The drive of a robot carriage meshes with a fixed rack. Before its clamping screws are tightened, the gearbox must be moved toward the rack or away from it by tenths of a millimetre, and held there. This calls for a small fixed abutment beside the gearbox's flange.

- The flange is 22 mm thick and slides on a milled seat, guided by dowels. It weighs about 30 kg with the gearbox.
- The abutment stands at the flange edge that faces the mesh direction, so pulling closes the mesh.
- That edge has an M10 thread 12 mm above the seat, 16 mm to one side of the middle.
- The carriage plate has two M10 threads, 84 mm apart, 16.5 mm from the flange's edge.
- The milled seat ends 36 mm from that edge.
- The dowels and the clamping screws carry the tooth forces in service.
- 150 a year.

It has to pull and push, and the forces are only those of sliding 30 kg. A 110 mm length of bright 25 mm square bar in S355 does this without milling: it is sawn, drilled in a jig and tumbled.

Two upright 11 mm holes, 84 mm apart, take the screws into the plate. They leave the block 4 mm from the flange, which is the room for adjustment, and 7 mm inside the end of the seat.

Through the block, 12 mm above the seat, run two level holes at 16 mm each side of the middle. One is 11 mm and clear, for a screw that draws the flange into mesh. The other is threaded M10 over the full 25 mm, for a jack screw that pushes it back. Tightened against each other, they hold the setting while the flange is clamped.

The model, in OpenSCAD:

```openscad
// Setting block. It stands on the milled seat at z = 0, with x = 0 in the middle;
// its face toward the flange is y = 0, 4 mm from the flange's edge.

$fn = 96;
eps = 0.01;

CLEAR_M10 = 11;

SETTING_BLOCK = [-55, 55, 0, 25];  // x0, x1, y0, y1
SETTING_T = 25;
SETTING_SCREWS = [[-42, 12.5], [42, 12.5]];  // x, y
DRAW_SCREW = [-16, 12];  // x, z
JACK_SCREW = [16, 12];  // x, z
JACK_D = 10;  // tapped through

module plate() {
    translate([SETTING_BLOCK[0], SETTING_BLOCK[2], 0])
        cube([SETTING_BLOCK[1] - SETTING_BLOCK[0], SETTING_BLOCK[3] - SETTING_BLOCK[2], SETTING_T]);
}

// A hole through the block along y, at [x, z].
module side_hole(at, d) {
    translate([at[0], SETTING_BLOCK[2] - eps, at[1]])
        rotate([-90, 0, 0])
            cylinder(d = d, h = SETTING_BLOCK[3] - SETTING_BLOCK[2] + 2 * eps);
}

difference() {
    plate();

    for (p = SETTING_SCREWS)
        translate([p[0], p[1], -eps])
            cylinder(d = CLEAR_M10, h = SETTING_T + 2 * eps);

    side_hole(DRAW_SCREW, CLEAR_M10);
    side_hole(JACK_SCREW, JACK_D);
}
```
